Hold down one 10.5 kg lead-acid battery in a robot that climbs kerbs and rides in a van.
- The battery is 195 mm long, 130 mm wide and 155 mm high, and stands on a flat tray.
- 6 mm foam pads, 15 mm wide and 140 mm long, lie between strap and battery on the top and both ends. They should be squeezed to 4 mm.
- Two M6 cap screws, 235 mm apart and centred on the battery's length, already fasten the tray. Use the same ones.
- The terminals are 16 mm round, 40 mm to one side of the battery's long centre line. Keep well clear of them.
- An insulated cover lies 188 mm above the tray.
- Allow for upward jolts of 3 g.
- 50 a year.

One bent strip over the battery does the job: 5052 sheet, 4 mm thick and 25 mm wide, with a foot at each end. Inside, it measures 203 × 159 mm, which is the battery plus 4 mm at each padded face, so tightening the screws sets the foam by itself. The feet take the tray's own screws and need no further holes in the tray. These screws are 16 mm long: past the 4 mm foot and the 3 mm tray, they still fill the 8 mm of thread below.

A 3 g jolt upward is 309 N, or 155 N a foot. From the middle of the leg's thickness to the edge of the screw's head is 9 mm, so the foot bends to 155 × 9 / 66.7 = 21 MPa, about a ninth of what the sheet yields at.

The top sets the thickness. The foam presses on the middle 140 mm of its 203 mm. In 2 mm sheet, even with the 309 N spread along all 203 mm and the corners held rigid, it would bend to 309 × 203 / 12 / 16.7 = 313 MPa, and the sheet yields at 193 MPa: a jolt could bow it for good and leave the battery loose. In 4 mm sheet, with the load on the foam's 140 mm, the top bears 309 × (203 / 4 − 140 / 8) / 66.7 = 154 MPa, with no help from the corners.

The strap runs down the middle, 19.5 mm from the nearest terminal, and its top, at 163 mm, stays well under the cover. All four bends have a 4 mm inner radius. The screw holes begin less than 5 mm from a bend, which would pull them oval, so they are drilled after bending.

The part in CadQuery (millimetres):

```python
"""Battery strap."""

import cadquery as cq

CLEAR = {3: 3.4, 4: 4.5, 5: 5.5, 6: 6.6, 8: 9, 10: 11}  # ISO 273 medium
BEARERS_Y = (-390, -155)
BATTERY = (130, 195, 155)
BATTERY_Y = -272.5
TRAY_Y = (-400, -62)
STRAP_W, STRAP_T = 25, 4  # in 2 mm sheet, a 3 g jolt would bow the top for good
CUSHION_SET = 4

leg, toe, top = BATTERY[1] / 2 + CUSHION_SET, BATTERY_Y - TRAY_Y[0], BATTERY[2] + CUSHION_SET
near = [(-toe, 0), (-leg, 0), (-leg, top), (leg, top), (leg, 0), (toe, 0)]
far = [
    (toe, STRAP_T),
    (leg + STRAP_T, STRAP_T),
    (leg + STRAP_T, top + STRAP_T),
    (-leg - STRAP_T, top + STRAP_T),
    (-leg - STRAP_T, STRAP_T),
    (-toe, STRAP_T),
]


def at_bend(edge):
    """Whether the edge lies at a bend, not at the end of a foot."""
    return abs(edge.Center().y) < toe - STRAP_T


strap = cq.Workplane("YZ").polyline(near + far).close().extrude(STRAP_W / 2, both=True)
strap = strap.edges("|X exc (<Z or >Z)").filter(at_bend).fillet(STRAP_T)  # inside of the bends
strap = strap.edges("|X and (<Z or >Z)").filter(at_bend).fillet(2 * STRAP_T)  # outside of the bends
strap = (
    strap.copyWorkplane(cq.Workplane("XY", origin=(0, 0, STRAP_T)))
    .pushPoints([(0, y - BATTERY_Y) for y in BEARERS_Y])
    .hole(CLEAR[6], STRAP_T)  # drilled after bending
)

result = strap
```
